Hot air escapes over the food at the left mouth of a conveyor oven. We need a shutter that the cook can reset by hand, from a 95 mm opening for tall dishes down to less than 60 mm for flat pizza, in steps of about 13 mm.

Heights are from the belt's top.
- It hangs on the outside of a flat cover, 507 mm long, whose lower edge is at 97 mm and upper edge at 209 mm. The cover's front end is folded 9.5 mm in towards the oven.
- Two M6 studs stand out of the cover at 153 mm, one 14.5 mm from its front end and one 31.5 mm from its rear end. Wing nuts clamp the shutter. The front stud is fixed to the oven and passes through a slot in the cover, so its nut also holds the cover shut over the hot tunnel. The rear stud is welded to the cover, with a collar 7.5 mm across and 0.8 mm high at its root.

It meets air at 260 °C, grease and washing-up. Quantity: 1,500 a year.

A plate with rows of holes is the simplest shutter that can't creep down: the cook takes off two wing nuts, hangs it by another pair of holes and clamps it again. The front nut also holds the cover shut, so this is done with the oven off and cool, and the cover is pushed home before the nut goes back on.

- **Holes:** four at each end, at 58, 70.7, 83.4 and 96.1 mm above the lower edge. With the studs at 153 mm, the openings are 95, 82, 70 and 57 mm.
- **Hole size:** 8 mm over a 6 mm stud, easy to find with the plate in the hand, and 0.5 mm wider than the rear stud's collar. 4.7 mm of metal is left between holes.
- **Height:** 105 mm. In the lowest position the plate still overlaps the cover by 65 mm, so no gap opens above it.
- **Front end:** folded in round the cover's end with 0.3 mm to spare. This stiffens the plate and closes its front corner.

It is 304 stainless, 1.2 mm, laser cut with one bend.

CAD program (CadQuery, mm):

```python
"""Left eyebrow: the shutter at the oven's left mouth.

z = 0 is its lower edge, not the belt's top. x = 0 is the cover's outer face,
y = 0 the middle of the cover's length, and the front is towards -Y.
BELT_TOP and MID are heights above the counter.
"""

import cadquery as cq

T = 1.2
WIDTH = 509
MID = 326
PLUG_X = 264
PLUG_Y = 256
PLUG_L = 507
PLUG_Z = 125
STUD_YS = (17, 478)
STUD_HOLE = 8
OPENING, OPENING_STEP, EYEBROW_H = 95, 12.7, 105
BELT_TOP = 298

front = -PLUG_L / 2 - T - 0.3
back = PLUG_L / 2
flange_end = PLUG_X - WIDTH / 2

# A folded strip: a long wall with a short flange at the front
eyebrow = (
    cq.Workplane("XY")
    .polyline([
        (-T, back),
        (-T, front),
        (flange_end, front),
        (flange_end, front + T),
        (0, front + T),
        (0, back),
    ])
    .close()
    .extrude(EYEBROW_H)
    .edges(cq.selectors.NearestToPointSelector((-T, front, EYEBROW_H / 2)))
    .fillet(2 * T)
    .edges(cq.selectors.NearestToPointSelector((0, front + T, EYEBROW_H / 2)))
    .fillet(T)
)

# Holes for the studs, one row for each height of the opening
stud_z = MID + PLUG_Z - (BELT_TOP + OPENING)
stud_holes = (
    cq.Workplane("YZ")
    .pushPoints([(y - PLUG_Y, stud_z + k * OPENING_STEP) for y in STUD_YS for k in range(4)])
    .circle(STUD_HOLE / 2)
    .extrude(4, both=True)
)

result = eyebrow.cut(stud_holes)
```
